This post carries a carboy's platform on a load cell that lies dry under a sump floor. Heights count from the cell's top, on the post's axis. The cell is 40 mm wide and has four M6 threads, 25 mm apart across it and 19 mm along it. The platform's seat is at 87 mm: a round recess with 100 mm free inside a skirt, four pockets for screw heads over the cell's threads, 12 mm wide and 6.5 mm deep, and four countersunk holes for M6 on a 58 mm square. Between them the post passes a fixed pipe of 65 mm bore and 75 mm outside diameter, whose rim is at 74 mm; touching it would falsify the weight. The load is 400 N, and for a moment up to 150 mm off centre. Trays are 305 mm long and only 6 mm apart, so they mustn't twist. Acid fumes hang above the sump floor, and can sink through the pipe. 100 a year.

I turn the post from 6061-T6 bar and mill its seat. The shank is 50 mm in diameter, which leaves about 7 mm all round inside the pipe. A carboy set down off centre gives 400 N x 150 mm = 60 N m, only about 5 MPa in the shank.

The head is 96 mm across and 8 mm thick. It takes the platform's four screws in tapped holes, and its underside, at 79 mm, stays over 4 mm above the pipe's rim.

Twist decides the foot. Four 7 mm holes for long M6 screws leave 0.5 mm of play at a radius of 15.7 mm, so a tray's end, 152 mm out, could swing 4.8 mm. Two lips, 3 mm deep, therefore grip the cell's sides with 0.15 mm of play over 30 mm of length, which cuts the swing to 0.8 mm.

Seat and threads stay bare, metal on metal. The rest is PTFE-coated against fumes.

The model, in CadQuery:

```python
"""Scale post. z = 0 is the cell's top, to which it is bolted metal on metal."""

import cadquery as cq

THICK = 15
BASE_Z = 108
BASE_T = 8
BASE_TOP = BASE_Z + BASE_T
BEAM = 50
BRACKET_T = 10
SPACER_T = 6
CELL_HOLE = 7
CELL_W = 40
CELL_HOLES = (25, 19)
CELL_LIP = 3
CELL_PLAY = 0.15
BRACKET_Z = BASE_TOP + BEAM
CELL_Z = BRACKET_Z + BRACKET_T + SPACER_T
TRAY_Z = 316
PLATFORM_SINK = 3
PLATFORM_Z = TRAY_Z + PLATFORM_SINK - THICK
POST_D = 50
POST_HEAD = 96
POST_HEAD_T = 8
POST_SINK = 5
PLATFORM_SCREW_PITCH = 58
POST_Z, POST_TOP = CELL_Z + CELL_W, PLATFORM_Z + POST_SINK

top = POST_TOP - POST_Z
post = (
    cq.Workplane("XY", origin=(0, 0, -CELL_LIP))
    .circle(POST_D / 2)
    .extrude(top + CELL_LIP)
    .copyWorkplane(cq.Workplane("XY"))
    .rect(CELL_W + CELL_PLAY, POST_HEAD)
    .cutBlind(-CELL_LIP)
    .copyWorkplane(cq.Workplane("XY", origin=(0, 0, top)))
    .circle(POST_HEAD / 2)
    .extrude(-POST_HEAD_T)
    .copyWorkplane(cq.Workplane("XY", origin=(0, 0, top)))
    .rarray(*CELL_HOLES, 2, 2)
    .hole(CELL_HOLE)
    .copyWorkplane(cq.Workplane("XY", origin=(0, 0, top)))
    .rarray(PLATFORM_SCREW_PITCH, PLATFORM_SCREW_PITCH, 2, 2)
    .hole(6, POST_HEAD_T)  # tapped
)

result = post
```
